Two parallel rods raise the sampler's head by 145 mm. Both are the same piece, so 1,600 a year.

From the rod's lower end: a yoke holds the first 9 mm in a 10 mm seat, and an M3 cone-point screw enters it from the front at 4.5. The head block holds the rod from 250.3 to 267 in another 10 mm seat. Between them it runs dry in two polymer bushes of 10.02 bore, 70 apart. One of the rods also carries the head's flat cable, 4.5 x 0.7, whose end plug is 4.8 x 2.6. The cable comes down from the head and must leave backward, just above the yoke. At worst the drive presses with 21 N at a probe 181 mm ahead, shared by both rods. Keep it light, since it rides on a tall machine; acid vapour is about.

The cable has to go down the middle, so the rod is a tube: 267 long, with a 7 mm bore that passes the 4.8 x 2.6 plug. I use 6061 aluminium, faced, ground to 9.94 and hard anodised. The coat gives the dry bushes a hard surface and takes up part of the 0.08 clearance.

The wall of about 1.5 is ample. Each rod sees 21 x 181 / 2 = 1,900 N mm, and 1,900 x 4.97 / 361 = 26 MPa. It weighs about 28 g; a solid steel one would weigh 165.

At the lower end a notch, 6 wide and 14 high, is cut through the rear wall only. The yoke covers 9 of it, and the cable leaves through the other 5. Opposite, a 2 mm hole at 4.5 takes the cone screw, which locks the rod and also turns the notch to face backward.

The model, in build123d:

```python
"""Lift rod."""

from collections import namedtuple
from math import radians, tan
from build123d import *

SHAFT_LEAD = 0.6
SEAT_PLAY = 0.04
ROD_LOW = 65
ROD_TOP = 332
SEAT_D = 10
ROD_BORE = 7
ROD_D = SEAT_D - SEAT_PLAY - 0.02  # before its hard coat
WIRE_NOTCH_W = 6
WIRE_NOTCH_H = 14
YOKE_Z = 62
YOKE_H = 12
PITCH = {2.5: 0.45, 3: 0.5, 4: 0.7, 5: 0.8}
RIGHT = (1, 0, 0)
BACK = (0, 1, 0)
LOW = (Align.CENTER, Align.CENTER, Align.MIN)
CUT = Mode.SUBTRACT
LEAD_IN = 0.4
Hole = namedtuple("Hole", "kind at way d depth through sunk", defaults=[0, False, 0])


def slope(angle):
    return tan(radians(angle))


def facing(at, way, across=None):
    """A place at a point, with its z axis along a direction."""
    return Location(Plane(at, x_dir=across or (BACK if abs(way[0]) > 0.9 else RIGHT), z_dir=way))


def pegs(points, way, d, length, draft=0, mode=Mode.ADD):
    """Round bosses or holes from each point along a direction; a positive draft widens them."""
    with Locations(*[facing(p, way) for p in points]):
        if draft:
            Cone(d / 2, d / 2 + length * slope(draft), length, align=LOW, mode=mode)
        else:
            Cylinder(d / 2, length, align=LOW, mode=mode)


def turned(outline, mode=Mode.ADD):
    """A body of revolution about z, from its (radius, z) outline."""
    with BuildSketch(Plane.XZ) as section:
        Polygon(*outline, align=None)
    revolve(section.sketch, Axis.Z, mode=mode)


def pilot(hole):
    """The drill that goes first, and how deep its full diameter goes."""
    if hole.kind == "tap":
        return round(hole.d - PITCH[hole.d], 2), hole.depth + (3 + hole.through) * PITCH[hole.d]
    if hole.kind == "ream":
        return round(hole.d - (0.2 if hole.d <= 13 else 0.5), 1), hole.depth + 1.5
    return hole.d, hole.depth + 0.3 * hole.through


def drill(holes):
    """Cuts a table of holes. Fits get a lead-in, and blind drilled holes end in the drill's point."""
    for hole in holes:
        if hole.kind != "lead":
            pegs([hole.at], hole.way, hole.d, hole.depth, mode=CUT)
        if hole.kind in ("ream", "seat", "lead"):
            pegs([hole.at], hole.way, hole.d + 2 * LEAD_IN, LEAD_IN, -45, CUT)
        if hole.sunk:
            pegs([Vector(hole.at) - Vector(hole.way) * 0.2], hole.way, hole.sunk + 0.4, (hole.sunk - hole.d) / 2 + 0.3, -45, CUT)
        if hole.through or hole.kind in ("seat", "pocket", "lead"):
            continue
        d, depth = pilot(hole)
        pegs([hole.at], hole.way, d, depth, mode=CUT)
        with Locations(facing(Vector(hole.at) + Vector(hole.way) * depth, hole.way)):
            Cone(d / 2, 0, d / 2 * slope(31), align=LOW, mode=CUT)


def tube_outline(d, bore, length):
    r, lead = d / 2, SHAFT_LEAD
    return [(bore / 2, 0), (r - lead / 2, 0), (r, lead), (r, length - lead), (r - lead / 2, length), (bore / 2, length)]


YOKE_SEAT = YOKE_Z + YOKE_H - ROD_LOW
ROD_HOLES = [Hole("drill", (0, -ROD_D / 2, YOKE_SEAT / 2), BACK, 2, 2, True)]  # the yoke's cone screw locks and clocks the rod here

with BuildPart() as rod:
    turned(tube_outline(ROD_D, ROD_BORE, ROD_TOP - ROD_LOW))
    with BuildSketch(Plane.XZ):  # the head's cable leaves through this notch
        SlotOverall(2 * WIRE_NOTCH_H, WIRE_NOTCH_W, rotation=90)
    extrude(amount=-ROD_D, mode=CUT)
    drill(ROD_HOLES)

result = rod.part
```
